A plastic reel case has to hang off the back of a steel frame in a hand tool, and this piece joins them. Take x forward from the frame's main pin, z up from the frame's underside, y from the middle toward the far side. The frame is 17 mm wide and ends at x -15. One rivet with a 4 mm tail passes up through this piece and the frame at x 0. The case's tape channel, 17 mm wide, lies directly underneath. The case's flat back is at y 8 and ends at x -50.5; two 3 mm rivets go through it at x -82, z -12.5 and x -71, z -34.5. The case's upper edges are bevelled to make room for bends of 1.5 mm inside radius: 1.2 mm along the back, and 1 mm across by 0.6 mm down along the channel's near side.

The user's fingers pull up on the channel with 100 N, spread evenly from x -65 to 25, so much of that lands behind the frame's end. The tool lives outdoors. We need 100,000 a year.

Half the grip lies behind the frame, so this is a beam before it is a bracket. About 56 N acts 25 mm behind the frame's end, which makes 1,400 Nmm there.

I press it from 1 mm C45, hardened and tempered, then nickel plated. A flat web lies between frame and channel, and a flange turned down on the near side, 5.3 mm deep overall, gives it depth: with I of about 32 mm⁴ the flange's edge sees roughly 185 MPa. A flat strip would be far weaker. Behind the frame, where there is room above, a rib 2.4 mm high and 52 mm long stiffens the web.

At the rear the far edge turns down into a plate against the case's back. It narrows toward the lower rivet, since only the two 3.1 mm holes need metal round them.

The model, in FreeCAD:

```python
"""Case bracket."""

import FreeCAD as App
import Part
from FreeCAD import Vector

REAR_RIVET = (0, 4, 5.5)
CASE_RIVETS = [(-82, -12.5), (-71, -34.5)]
RIVET_D = 3
RIVET_PLAY = 0.1
BRACKET_T, BRACKET_R, BRACKET_X, BRACKET_HALF = 1, 1.5, (-88, -49, 31), 10
BRACKET_RIB = (-47.5, 52, 4, 2.4)  # its top: middle, length, width, height
CASE_BACK = 8
CASE_NOSE = -50.5


def prism(points, direction):
    """A closed outline, extruded."""
    return Part.Face(Part.makePolygon(points + points[:1])).extrude(direction)


def fillet(shape, radius, middles):
    """Round the edges that have these middles."""
    edges = [e for e in shape.Edges if any((e.CenterOfMass - m).Length < 0.001 for m in middles)]
    return shape.makeFillet(radius, edges)


def angle(x0, x1, edge, inner, bottom):
    """A sheet bent down along X: its top runs from y = 0 to the edge, its flange down to the bottom."""
    mid = (x0 + x1) / 2
    outline = [(0, 0), (edge, 0), (edge, bottom), (inner, bottom), (inner, -BRACKET_T), (0, -BRACKET_T)]
    sheet = prism([Vector(x0, y, z) for y, z in outline], Vector(x1 - x0, 0, 0))
    sheet = fillet(sheet, BRACKET_R + BRACKET_T, [Vector(mid, edge, 0)])
    return fillet(sheet, BRACKET_R, [Vector(mid, inner, -BRACKET_T)])


tail, middle, front = BRACKET_X
rib_x, rib_length, rib_width, rib_height = BRACKET_RIB
far, knee = CASE_BACK + BRACKET_T, BRACKET_T + BRACKET_R
nose = CASE_NOSE - 2

front_angle = angle(middle, front, -BRACKET_HALF, BRACKET_T - BRACKET_HALF, -5.3)
front_angle = fillet(front_angle, 2, [Vector(x, BRACKET_T / 2 - BRACKET_HALF, -5.3) for x in (middle, front)])

# the plate behind the case
outline = [(tail, 0), (tail, -18), (-76, -41), (-66, -41), (nose, -8), (nose, 0)]
plate_outline = prism([Vector(x, 0, z) for x, z in outline], Vector(0, far, 0))
plate_outline = fillet(plate_outline, 4, [Vector(x, far / 2, z) for x, z in outline[1:4]])
plate_outline = fillet(plate_outline, 2, [Vector(nose, far / 2, -8)])
case_plate = angle(tail, nose, far, CASE_BACK, -42).common(plate_outline)

top = Part.makeBox(
    front - tail,
    far + BRACKET_HALF - 2 * knee,
    BRACKET_T,
    Vector(tail, knee - BRACKET_HALF, -BRACKET_T),
)
bracket = top.multiFuse([front_angle, case_plate]).removeSplitter()

# the embossed rib, with walls at 45 degrees
top_r = rib_width / 2
base_r = top_r + rib_height
straight = rib_length - rib_width
rib_start = Vector(rib_x - straight / 2, 0, 0)
rib_end = Vector(rib_x + straight / 2, 0, 0)
up = Vector(0, 0, 1)
section = [(-base_r, 0), (base_r, 0), (top_r, rib_height), (-top_r, rib_height)]
rib = prism([Vector(rib_start.x, y, z) for y, z in section], Vector(straight, 0, 0))
rib = rib.multiFuse([
    Part.makeCone(base_r, top_r, rib_height, rib_start, up, 180).rotated(rib_start, up, 90),
    Part.makeCone(base_r, top_r, rib_height, rib_end, up, 180).rotated(rib_end, up, -90),
]).removeSplitter()
bracket = bracket.fuse(rib).cut(rib.translated(Vector(0, 0, -BRACKET_T)))

case_holes = [
    Part.makeCylinder((RIVET_D + RIVET_PLAY) / 2, 40, Vector(x, -20, z), Vector(0, 1, 0))
    for x, z in CASE_RIVETS
]
tail_hole = Part.makeCylinder((REAR_RIVET[1] + RIVET_PLAY) / 2, 40, Vector(REAR_RIVET[0], 0, -20))

result = bracket.cut(case_holes + [tail_hole]).removeSplitter()
Part.show(result)
```
